Behind a hand button in a valve housing lies a spring in a room full of supply air. This cap closes that room for good.

- The housing is moulded in PBT with 30% glass. Its opening is 5.2 mm across and 2 mm deep, with a step at the bottom down to a 4.3 mm bore.
- The spring is 3.4 mm across. Its outer end rests on the cap, 0.7 mm below the housing's side, and pushes with up to 6.7 N.
- Air pressure is up to 10 bar, all the time, and must not leak.
- The cap must end flush with the housing's side.
- There is no room for a screw thread or a retaining ring.
- 10,000 a year are needed.

With no room for a thread or ring, the cap is welded in by ultrasound. That asks for the housing's own plastic, so it is moulded in PBT-GF30.

The joint is a shear joint. A nose 5.1 mm across enters the 5.2 mm opening first and centres the cap. Behind it a band 5.6 mm across stands 0.2 mm a side over the bore, and melts its way in as the cap is pressed home. The cap is 2 mm long, so it bottoms on the step just as it comes flush.

Air at 10 bar on 5.2 mm gives 21 N, and the spring adds 7 N. Over the 0.8 mm of full band, about 13 mm² of weld, that is 2.1 MPa of shear. A 3.6 mm pocket keeps the spring central and leaves a 0.7 mm floor, which puts the spring's end where it belongs.

The part in CadQuery (millimetres):

```python
"""Spring cap. As moulded: its band melts into the housing's bore. Its z runs inward from the housing's side."""

import cadquery as cq

CAP_D, CAP_LEN, CAP_FLOOR, CAP_BORE = 5.2, 2, 0.7, 3.6  # shuts the spring's room; welded in by ultrasound, with a shear joint
CAP_SHEAR, CAP_WELD, CAP_PLAY = 0.2, 1, 0.1  # the band that melts stands 0.2 a side over the bore; the nose centres the cap first

band, nose = CAP_D + 2 * CAP_SHEAR, CAP_D - CAP_PLAY
cap = (
    cq.Workplane("XZ")
    .polyline([(0, 0), (band / 2, 0), (band / 2, CAP_WELD - CAP_SHEAR), (nose / 2, CAP_WELD), (nose / 2, CAP_LEN - 0.2),
               (nose / 2 - 0.2, CAP_LEN), (0, CAP_LEN)])
    .close()
    .revolve(360, (0, 0), (0, 1))
    .cut(cq.Workplane("XY", origin=(0, 0, CAP_FLOOR)).circle(CAP_BORE / 2).extrude(CAP_LEN - CAP_FLOOR))
)

result = cap
```
